Design the piece that joins a hollow waist reducer to the thin torque plate beneath it, in a palletizing robot. Heights are from the torque plate's upper face; everything is on the turning axis.

- Torque plate: 3 mm thick, 118 mm centre hole, eight 13.5 mm holes on a 140 mm circle.
- Reducer flange: its face is 93.4 mm up and 175 mm across, with a recess 100 mm wide and 5 deep, and eight M12 threads on a 140 mm circle.
- It must centre both neighbours and pass 2,940 N m at peak without slipping.
- A cable liner, 60 mm outside, comes down through the reducer and ends 18 mm below its face. Thirteen leads and an air tube spread out below it.
- The piece goes in from above, through a 199 mm bore; its fastenings are reached from below, through a hatch.
- 60 a year.

Everything here is round and on one axis, so it is turned from C45 bar and drilled for the bolts. Long M12 bolts pass through torque plate and hub into the reducer, and clamp all three at once. To carry 2,940 N m by friction each needs 2,940 / (8 x 0.07 x 0.15) = 35 kN, which class 10.9 gives.

The outside matches the reducer's 175 mm face. A spigot 3 mm long centres the torque plate, and one 4 mm long enters the reducer's recess, 1 mm short of its floor.

Inside, the hub is bored to 110 mm, so that the leads can spread as soon as they leave the liner. This still leaves 8 mm of metal inside the bolt holes. Only the top 14 mm, upper spigot included, closes in to 66 mm, enough to pass the liner.

The part in OpenSCAD (millimetres):

```openscad
// Reducer hub.

$fn = 192;

T25 = 25.4;
CLEAR_12 = 13.5;
SLIP = 0.02;  // taken off a shaft that is pushed in by hand

PEDESTAL_TOP = 584;
RING_RECESS = 2;
RING_SEAT = PEDESTAL_TOP - RING_RECESS;
RING_HIGH = 70;
TABLE_Z = RING_SEAT + RING_HIGH;
SPIGOT = 4;
FLEX_Z = PEDESTAL_TOP - T25;
FLEX_PILOT = 118;
HUB_D = 175;
HUB_PILOT = 100;
HUB_BORE = 110;
HUB_BOLTS = [140, 8, 22.5];  // circle diameter, count, start angle
CABLE_BORE = 60.2;
eps = 0.01;

function unit(v) = v / norm(v);

// The section of a turned piece from points [diameter, z], anticlockwise; its outside corners are chamfered.
module half_section(points, lead_in) {
    p = [for (q = points) [q[0] / 2, q[1]]];
    n = len(p);
    polygon([
        for (i = [0 : n - 1])
            let (
                here = p[i],
                came = unit(here - p[(i + n - 1) % n]),
                goes = unit(p[(i + 1) % n] - here)
            )
            each cross(came, goes) > 0.9
                ? [here - came * lead_in, here + goes * lead_in]
                : [here]
    ]);
}

module reducer_hub() {
    pilot = HUB_PILOT - 2 * SLIP;
    foot = FLEX_PILOT - 0.3;
    high = TABLE_Z - FLEX_Z;
    neck = CABLE_BORE + 6;

    difference() {
        rotate_extrude()
            half_section([
                [HUB_BORE, -3], [foot, -3], [foot, 0], [HUB_D, 0],
                [HUB_D, high], [pilot, high], [pilot, high + SPIGOT],
                [neck, high + SPIGOT], [neck, high - 10], [HUB_BORE, high - 10]
            ], 1);

        for (k = [0 : HUB_BOLTS[1] - 1])
            rotate([0, 0, HUB_BOLTS[2] + 360 * k / HUB_BOLTS[1]])
                translate([HUB_BOLTS[0] / 2, 0, -eps])
                    cylinder(d = CLEAR_12, h = high + 2 * eps);
    }
}

reducer_hub();
```
